- A robot's base rests on two suspension pivots. This piece carries the load across the base to both.
- Datum: the robot's middle, on the top face of the 8 mm weldable steel base.
- Pivot axes run crosswise, 125 mm behind the robot's middle and 47 mm up. Each 20 mm pin reaches from 219 to 303 mm out and must be kept from sliding inward.
- Two 12 mm steel cheeks hold each pin, centred 225 and 297 mm out. Between them swings a hub up to 42 mm in diameter.
- Either pivot may push up with 4.2 kN; the lift's load comes down near the middle.
- Two lengthwise ribs, 8 mm thick and 45 mm high, cross at 126 mm to each side. They must run through, but may be notched 25 mm deep from above.
- 1,500 a year, indoors.

One 12 mm plate of S355 on edge spans both pivots. It is laser cut, because all its features lie in one outline.

The middle is 45 mm high, level with the lengthwise ribs. Slots 20 mm deep from below let it halve over them. Only 25 mm remains there, and alone it would see 4,200 × 135/1,250 = 454 MPa, which is too much. Welded to the ribs and the base, and counting a 100 mm strip of base, the section modulus is about 7,950 mm³ and the stress 71 MPa. The moment is greatest in the middle, where the lift's load comes down. The full 45 mm with the same strip of base has about 8,400 mm³ there, and sees up to 4,200 × 261/8,400 = 131 MPa, well below the 355 MPa at which S355 yields.

The ends drop to 23 mm and pass 3 mm under the hubs, out to 312 mm, so that both cheeks can straddle them. The step stands just inside each pin's end and overlaps its lower 8 mm, which stops the pin without another part. Two tenons locate the beam in the base.

The part in build123d (millimetres):

```python
"""Pivot beam. It takes the lift's load out to the rockers; its ends pass under their hubs, and its shoulders stop the pins."""

from build123d import *

SIDES = (-1, 1)
BASE_T = 8
RIB_T = 8
RIB_DEEP = 45
RIB_X = 126
BEAM_T, BEAM_LOW, BEAM_END, HALVING, WELD_PLAY = 12, 23, 312, 20, 0.3
TENON = 30
BEAM_TENONS = (-175, 175)
REAR_CASTER = (261, 280)
ROCKER_X = REAR_CASTER[0]
CHEEK_T = 12
CHEEK_GAP = 60
PIN_L = CHEEK_GAP + 2 * CHEEK_T
CUT = Mode.SUBTRACT


def level(z):
    return Plane.XY.offset(z)


def outline(points, plane=Plane.XY, radius=0):
    """A closed polygon, with all its corners rounded if a radius is given."""
    face = Face(Wire.make_polygon([(*p, 0) for p in points]))
    face = face if face.normal_at().Z > 0 else Face(Wire.make_polygon([(*p, 0) for p in points[::-1]]))
    return plane * (face.fillet_2d(radius, face.vertices()) if radius else face)


def both_ways(half):
    """A symmetric outline from its right half."""
    return [*half, *((-x, y) for x, y in half[::-1])]


def rib(edge, tenons, holes=(), slots=(), t=RIB_T):
    """A rib lying flat: X along it, Y up from the base plate. A hole is (x, y, diameter), a halving slot (x, width, from, to)."""
    with BuildPart() as bar:
        with BuildSketch(level(-t / 2)):
            add(outline(edge))
            with Locations(*((x, 0) for x in tenons)):
                Rectangle(TENON, 2 * (BASE_T - 1))
            for x, y, d in holes:
                with Locations((x, y)):
                    Circle(d / 2, mode=CUT)
            for x, width, low, high in slots:
                with Locations((x, (low + high) / 2)):
                    Rectangle(width + WELD_PLAY, high - low + WELD_PLAY, mode=CUT)
        extrude(amount=t)
    return bar.part


shoulder = ROCKER_X - PIN_L / 2 - WELD_PLAY / 2
edge = both_ways([(BEAM_END, 0), (BEAM_END, BEAM_LOW), (shoulder, BEAM_LOW), (shoulder, RIB_DEEP)])

result = rib(edge, BEAM_TENONS, slots=[(s * RIB_X, RIB_T, 0, HALVING) for s in SIDES], t=BEAM_T)
```
